- Carries a prosthetic hand's four finger drives and keeps slack rope on three drums. 20 a year.
- Datum, mm: x toward the fingers, y across, z toward the hand's back.
- Gearheads, 13 across: face x 12, z −4, y −12, 4, 20, 37.5; M1.6 at y ±5. Pinion bushes, 6, behind the first three.
- Above those, z 10: clutch rings 14.03 across, pressed in, x 7.6–15.7; bearings 11 × 4 next; drums 14.6 across, x 20.7–25.5.
- Above the fourth, z 8: bearing 7 × 3; guide rod 2, z 13.8; plungers 5.2, y 30.5/44.5.
- Wrist base, x 8: M3, y −4/12, z −10.4/3. Frame, x 15: M2, y −25.8/47.8, z −1.8/−7.3. Outer bearing wall, x 26.5: M3, y −4/12, z 2.7.
- Board: M2, x 11.5, y −21.2/44.2, z −13. Cover, x 8: M2, (−22.5, 9), (30, 14).
- Ropes 0.95, sheaths 1.8, leave toward −y: first falling 25°, adjustable; others rising 13°. A spring takes up each drum's slack with 0.5–0.8 N.
- 222 N per rope, 1.44 N m per ring; 333 N and 2.16 N m at 1.5 g.

All shafts are parallel, so one wall can hold them: a 7 mm plate from x 8 to 15, with a block on its front to x 26.5 for the bearings and drums. It is milled from 7075-T6, from both faces. The sheath seats and the adjuster's thread are drilled from the −y side, tilted 13° and 25°, and the board's threads from below.

Each clutch ring's seat, 14 mm, steps down to the bearing's 11 mm and a 9.5 mm clearance. All three can be cut from the rear in one clamping, which keeps clutch and bearing in line. At 16 mm pitch, 2 mm of metal stay between neighbouring rings. Below each ring, from x 12, its gearhead's recess leaves only 14 − 7 − 6.55 = 0.45 mm; the clutch's rollers press 22° beside that, where there are 1.4 mm. On a 12 mm race with a 6° wedge, 2.16 N m makes each of the two rollers that lock press outward with 2.16 / (2 × 0.006 × tan 3°) = 3.4 kN. Whether metal so thin bears that is open: pull each rope of the first wall with 333 N; no clutch may slip, and no recess may pinch its gearhead.

Slack rope would jump a bare drum's rim. Each drum turns in a 15 mm pocket, 0.2 mm off its rims, and where that is closed, rope of 0.95 mm can't pass. A window on top, which opens the pocket for 6 to 8 mm, lets the rope be laid in, but also out. The third pocket is open for 9 mm toward the fourth drive as well; the opening below each drum is filled by its gearhead. At the open places only the drum's spring keeps the rope in its groove, so no drum may run without it.

The block also holds the seats for two sheaths, and a lug with an M3 thread for the first rope's adjuster. The gearheads sit 3 mm deep in 13.1 mm recesses, and the plungers run into 5.6 mm holes.

The model, in CadQuery:

```python
"""Drive wall. Carries all four flexion drives side by side: motors below, clutches and screw above. The block on its front houses the main bearings and shrouds the drums."""

import math
import cadquery as cq

SHEATH_D = 1.8
TENDON_HOLE = 1.2
SHEATH_HOLE = SHEATH_D + 0.1
WRIST_END_SCREWS = [(-22.5, 9), (30, 14)]
WALL_X = (8, 15)
WALL_TOP = 19.8
WALL_OUTLINE = [(-29, -10.5), (-26, -13), (48, -13), (50.7, -9.5), (50.7, 7), (42.5, 16.5), (31, 17.2), (26, WALL_TOP), (-16, WALL_TOP), (-25.6, 13.4), (-29, 5.5)]  # y, z
FRAME_SCREWS = [(y, z) for y in (-25.8, 47.8) for z in (-1.8, -7.3)]
MOTOR_Z, OUT_Z, MOTOR_FACE, MOTOR_D, MOTOR_SCREW = -4, 10, 12, 13, 5
CAPSTAN_Y = {"thumb": -12, "index": 4, "middle": 20}
PINION_BUSH_D = 6
CAM_SHAFT_D = 4
BEARING = (3, 4.3, 4.6, 7, 3)  # 683: bore, inner ring, outer ring inside and outside, width
SEAT_D, CLEAR_D = 6.99, 6.4  # N7 for its outer ring, and the shoulder behind that
MAIN_BEARING, MAIN_SEAT_D, MAIN_CLEAR_D = (CAM_SHAFT_D, 5.9, 8.8, 11, 4), 10.99, 9.5  # 694, between clutch and drum: 345 N at rest, against 260 N when 10 kg are carried at 1.5 g
RING_D = 14
RING_X = (7.6, 15.7)
CAPSTAN_R = 6.5
TAKE_OFF, TENDON_X = {"thumb": 25, "index": -13, "middle": -13}, 23.4  # where each tendon leaves its drum, in degrees from the top
SHEATH_RUN, SHEATH_SEAT, LUG_RUN, LUG_SIZE = 8.5, 2, 13.5, 5.6  # from there to the mouth of a finger's sheath seat, and to the face of the lug for the thumb's adjuster
SHROUD_X, SHROUD_D, SHROUD_Y, SHROUD_LOW = (20.5, 26.5), 15, (-21, 27.4), -0.5  # each drum turns in a pocket of the wall, 0.2 off its rims
SHROUD_GAP, SHROUD_SIDE, SHROUD_SHELF, SHROUD_TOP = 3, 4.5, 15, (-2.5, 3.5)  # the pocket opens to the motor, to the slider, and on top, where the tendon is laid in
POST_Z = 2.7
BARREL_Y = {"index": -21, "middle": -4}
PILOT_D, PILOT_L = 4.6, 1  # each post is located in the drive wall
SCREW_Y = 37.5
SCREW_Z = 8
GUIDE_Z = 5.8
GUIDE_D = 2
POCKET_Y = 7
PLUNGER_ROOM = 5.6
BOARD_Z, BOARD_T = -14.6, 1.6
BOARD_REAR = [(11.5, -21.2), (11.5, 44.2)]
WRIST_AT = (4, -3.7)
PILLARS, PILLAR_D = [(y, z) for y in (-8, 8) for z in (-6.7, 6.7)], 5  # the two toward the back sit in seats of the drive wall
PITCH = {1.6: 0.35, 2: 0.4, 2.5: 0.45, 3: 0.5, 4: 0.7}
LEAD_IN = 0.3
X, Z = cq.Vector(1, 0, 0), cq.Vector(0, 0, 1)


def cos(a):
    return math.cos(math.radians(a))


def sin(a):
    return math.sin(math.radians(a))


def tan(a):
    return math.tan(math.radians(a))


def bores(d, x, points, length):
    """Round cuts along X from their (y, z) points."""
    return cq.Workplane("YZ", origin=(x, 0, 0)).pushPoints(points).circle(d / 2).extrude(length)


def stepped(steps, start, way):
    """A round cut from its (diameter, depth) steps."""
    section = [(0, steps[0][1]), *((d / 2, z) for d, z in steps if d), (0, steps[-1][1])]
    tool = cq.Workplane("XZ").polyline(section).close().revolve(360, (0, 0, 0), (0, 1, 0))
    return tool.val().moved(cq.Location(cq.Plane(start, normal=way)))


def drilled(d, start, way, depth, angle=118):
    return stepped([(d, 0), (d, depth), (0, depth + d / 2 / tan(angle / 2))], start, way)


def tapped(d, start, way, depth):
    """A blind thread, with the tap drill's hole beyond it."""
    core, end = d - PITCH[d], depth + 1.6 * PITCH[d]
    return stepped([(d, 0), (d, depth), (core, depth), (core, end), (0, end + core / 2 / tan(59))], start, way)


def seated(d, start, way, depth):
    """A bore with a lead-in."""
    return stepped([(d + 2 * LEAD_IN, 0), (d, LEAD_IN), (d, depth)], start, way)


def sheath_stop(y, turn, run):
    """The plane where a tendon's sheath ends: Y away from the drum, Z along the tendon."""
    origin = (TENDON_X, y - CAPSTAN_R * sin(turn) - run * cos(turn), OUT_Z + CAPSTAN_R * cos(turn) - run * sin(turn))
    return cq.Plane(origin, xDir=(1, 0, 0), normal=(0, -cos(turn), -sin(turn)))


ADJUSTER_GRIP = 2.6
LONG_TAKE_UP = 2.5
BARREL_THREAD = ADJUSTER_GRIP + 2 * LONG_TAKE_UP
CAPSTAN_POSTS, POST_THREAD = [(CAPSTAN_Y[a] + CAPSTAN_Y[b]) / 2 for a, b in (("thumb", "index"), ("index", "middle"))], 7.5
SHEATH_STOPS = {d: sheath_stop(y, TAKE_OFF[d], SHEATH_RUN if d in BARREL_Y else LUG_RUN) for d, y in CAPSTAN_Y.items()}  # Z along the tendon
WRIST_THREAD = 6.3


def across(frame, *point):
    """A point's y and z."""
    return frame.toWorldCoords(point).toTuple()[1:]


def shroud():
    """The block on the wall's front, with the lug for the thumb's adjuster."""
    lug, (left, right) = SHEATH_STOPS["thumb"], SHROUD_Y
    high, low, root = across(lug, 0, LUG_SIZE / 2, 0), across(lug, 0, -LUG_SIZE / 2, 0), across(lug, 0, -LUG_SIZE / 2, -5)
    return (
        cq.Workplane("YZ", origin=(WALL_X[1], 0, 0))
        .polyline([(left, SHROUD_LOW), (right, SHROUD_LOW), (right, WALL_TOP - 2), (right - 3, WALL_TOP), (CAPSTAN_Y["thumb"] - 2, WALL_TOP), high, low, (left, root[1])])
        .close()
        .extrude(SHROUD_X[1] - WALL_X[1])
        .edges("|X")
        .edges(cq.selectors.NearestToPointSelector(((WALL_X[1] + SHROUD_X[1]) / 2, left, root[1])))
        .fillet(1.6)
    )


def shroud_rooms():
    """The drums' pockets and their openings; that on top reaches to the mouth of the next drum's sheath seat."""
    floor, depth = SHROUD_X
    base = cq.Workplane("YZ", origin=(floor, 0, 0))
    rooms = [base.center((CAPSTAN_Y["middle"] + SCREW_Y) / 2, OUT_Z).rect(SCREW_Y - CAPSTAN_Y["middle"], 2 * SHROUD_SIDE).extrude(depth)]
    for y, mouth in zip(CAPSTAN_Y.values(), (SHEATH_STOPS["index"], SHEATH_STOPS["middle"], None)):
        edge = [across(mouth, 0, (z - mouth.origin.z) / cos(TAKE_OFF["index"]), 0) if mouth else (y + SHROUD_TOP[1], z) for z in (SHROUD_SHELF, WALL_TOP + 3)]
        rooms += [
            bores(SHROUD_D, floor, [(y, OUT_Z)], depth),
            base.center(y, (MOTOR_Z + OUT_Z) / 2).rect(2 * SHROUD_GAP, OUT_Z - MOTOR_Z).extrude(depth),
            base.polyline([(y + SHROUD_TOP[0], SHROUD_SHELF), *edge, (y + SHROUD_TOP[0], WALL_TOP + 3)]).close().extrude(depth).edges("|X").fillet(1.6),
        ]
    return rooms


rear, front = WALL_X
wall = cq.Workplane("YZ", origin=(rear, 0, 0)).polyline(WALL_OUTLINE).close().extrude(front - rear).edges("|X").fillet(2.6)
wall = wall.union(shroud())
for room in shroud_rooms():
    wall = wall.cut(room)

for d, mouth in SHEATH_STOPS.items():
    if d in BARREL_Y:
        wall = wall.cut(drilled(SHEATH_HOLE, mouth.origin, -mouth.zDir, SHEATH_SEAT))
        wall = wall.cut(cq.Workplane(mouth).circle(TENDON_HOLE / 2).extrude(-SHEATH_RUN))
    else:
        wall = wall.cut(cq.Workplane(mouth).circle(3 / 2).extrude(-BARREL_THREAD))
        wall = wall.cut(cq.Workplane(mouth).circle((3 - PITCH[3]) / 2).extrude(-(LUG_RUN + 2)))

for y in (*CAPSTAN_Y.values(), SCREW_Y):
    wall = wall.cut(bores(MOTOR_D + 0.1, MOTOR_FACE, [(y, MOTOR_Z)], SHROUD_X[1]))
    wall = wall.cut(bores(4 if y == SCREW_Y else PINION_BUSH_D, rear, [(y, MOTOR_Z)], 7))
    for s in (-1, 1):
        wall = wall.cut(stepped([(3.2, 0), (3.2, 1.8), (1.8, 1.8), (1.8, 7)], (rear, y + s * MOTOR_SCREW, MOTOR_Z), X))
wall = wall.cut(seated(MOTOR_D + 0.1, (front, SCREW_Y, MOTOR_Z), -X, 1))

for y in CAPSTAN_Y.values():
    wall = wall.cut(seated(RING_D, (rear, y, OUT_Z), X, RING_X[1] - rear))
    wall = wall.cut(seated(MAIN_SEAT_D, (RING_X[1], y, OUT_Z), X, MAIN_BEARING[4]))
    wall = wall.cut(bores(MAIN_CLEAR_D, rear, [(y, OUT_Z)], SHROUD_X[1]))

wall = wall.cut(seated(SEAT_D, (front, SCREW_Y, SCREW_Z), -X, BEARING[4]))
wall = wall.cut(bores(CLEAR_D, rear, [(SCREW_Y, SCREW_Z)], 7))
wall = wall.cut(bores(GUIDE_D, rear, [(SCREW_Y, SCREW_Z + GUIDE_Z)], 7))
wall = wall.cut(bores(PLUNGER_ROOM, rear, [(SCREW_Y + s * POCKET_Y, SCREW_Z) for s in (-1, 1)], 7))

wall = wall.cut(bores(PILOT_D, SHROUD_X[1], [(y, POST_Z) for y in CAPSTAN_POSTS], -(PILOT_L + 0.2)))
for y in CAPSTAN_POSTS:
    wall = wall.cut(tapped(3, (SHROUD_X[1], y, POST_Z), -X, POST_THREAD))
for y, z in WRIST_END_SCREWS:
    wall = wall.cut(tapped(2, (rear, y, z), X, 4.4))
for y, z in PILLARS:
    mouth = (rear, WRIST_AT[0] + y, WRIST_AT[1] + z)
    if z > 0:
        wall = wall.cut(seated(PILLAR_D, mouth, X, PILOT_L)).cut(tapped(3, mouth, X, WRIST_THREAD))
    else:
        wall = wall.cut(bores(3, rear, [mouth[1:]], 7))
for y, z in FRAME_SCREWS:
    wall = wall.cut(stepped([(4.1, 0), (4.1, 2.2), (2.2, 2.2), (2.2, 7)], (rear, y, z), X))
for x, y in BOARD_REAR:
    wall = wall.cut(tapped(2, (x, y, BOARD_Z + BOARD_T), Z, 4))

result = wall
```
